We need the screw that joins two shear blades and sets how hard they press together. Stylists turn it with an ordinary screwdriver.

Heights are from the shear plane between the blades. The upper blade turns on the screw in a 4.0 mm bore, from 0 to +1.5 mm. Above the bore is a 6.6 mm recess, open at +2.6 mm. A washer and a dished spring (6.2 mm outside, 4.1 mm bore) lie in it, and their top is at +2.0 mm when set. The lower blade has a 4.2 mm mouth 0.4 mm deep with a drill's cone under it, then an M3 x 0.35 thread, full from 0.75 mm down, through to −3.2 mm.

The spring pushes with 26 N, and the washer drags with 10 N mm, which must not turn the screw. A bought nylon pellet of 1.6 mm diameter is available for that. A jam puts 670 N across the joint. Expect oil, water and hair products. Quantity: 20,000 a year.

The jam decides the material. 670 N acting 1.5 mm from the first full thread bends a 2.57 mm core to about 600 MPa, more than an ordinary stainless screw takes. Hardened stainless 420 carries it and resists the wet.

The blank is cold headed and its thread rolled, which suits a 6.3 mm head on a shank of about 4 mm. The shoulder is ground to 3.96 mm, so the blade turns with 0.04 mm of play. It is 2.0 mm long and ends at the shear plane; the plain run-out below it lies in the open mouth, so the screw can still be drawn in.

The head clears its recess by 0.15 mm all round. Its low dome has a slot 1 mm wide and 1.2 mm deep for the screwdriver. A 1.5 mm cross hole in the thread, 1.3 mm from the end, grips the pellet, which rubs in the tapped thread and holds the setting. The tip ends flush with the lower blade's back.

CAD program (CadQuery, mm):

```python
"""Pivot screw."""

from math import asin, cos, radians, sin, tan
import cadquery as cq

HALF = 2.6  # thickness of a blade at the pivot; shanks and rings have twice that
RECESS_DEEP = 1.1
SHOULDER_D = 3.96
SCREW_M = 3
SHOULDER_CHAMFER = 0.15
PAD_TOP = 3.2
HEAD_D = 6.3
HEAD_RIM = 0.7
HEAD_DOME = 1
DRIVE_W = 1
DRIVE_DEEP = 1.2
WASHER_T = 0.3
SPRING_FITTED = 0.2
PELLET_HOLE_D = 1.5
PELLET_DEEP = 1
PELLET_UP = 1.3
CHAMFER = 0.3  # on the points of threads
WASHER_SEAT = HALF - RECESS_DEEP
SPRING_SEAT = WASHER_SEAT + WASHER_T
SCREW_SEAT = SPRING_SEAT + SPRING_FITTED
SCREW_L = SCREW_SEAT + PAD_TOP
PELLET_SEAT = (SCREW_M / 2, 0, PELLET_UP - SCREW_L)
DRILL_POINT = 118
FAR = 20  # how far a cut runs past the metal


def drilled(diameter, depth):
    """A blind hole down from z = 0, with the drill's point."""
    return (
        cq.Workplane("XZ")
        .polyline([(0, 0), (0, -depth - diameter / 2 / tan(radians(DRILL_POINT / 2))), (diameter / 2, -depth), (diameter / 2, 0)])
        .close()
        .revolve(360, (0, 0, 0), (0, 1, 0))
    )


def screw_section():
    """Half of the pivot screw, from the face under its head."""
    top = HEAD_RIM + HEAD_DOME
    dome_r = ((HEAD_D / 2) ** 2 + HEAD_DOME**2) / (2 * HEAD_DOME)
    half_angle = asin(HEAD_D / 2 / dome_r) / 2
    return (
        cq.Workplane("XZ")
        .moveTo(0, top)
        .threePointArc((dome_r * sin(half_angle), top - dome_r * (1 - cos(half_angle))), (HEAD_D / 2, HEAD_RIM))
        .lineTo(HEAD_D / 2, 0)
        .lineTo(SHOULDER_D / 2, 0)
        .lineTo(SHOULDER_D / 2, -SCREW_SEAT)
        .lineTo(SCREW_M / 2, -SCREW_SEAT - SHOULDER_CHAMFER)
        .lineTo(SCREW_M / 2, CHAMFER - SCREW_L)
        .lineTo(SCREW_M / 2 - CHAMFER, -SCREW_L)
        .lineTo(0, -SCREW_L)
        .close()
    )


drive = cq.Workplane("XY", origin=(0, 0, HEAD_RIM + HEAD_DOME)).box(FAR, DRIVE_W, 2 * DRIVE_DEEP)
pellet_hole = drilled(PELLET_HOLE_D, PELLET_DEEP).rotate((0, 0, 0), (0, 1, 0), 90).translate(PELLET_SEAT)

screw = screw_section().revolve(360, (0, 0, 0), (0, 1, 0)).cut(drive).cut(pellet_hole)

result = screw
```
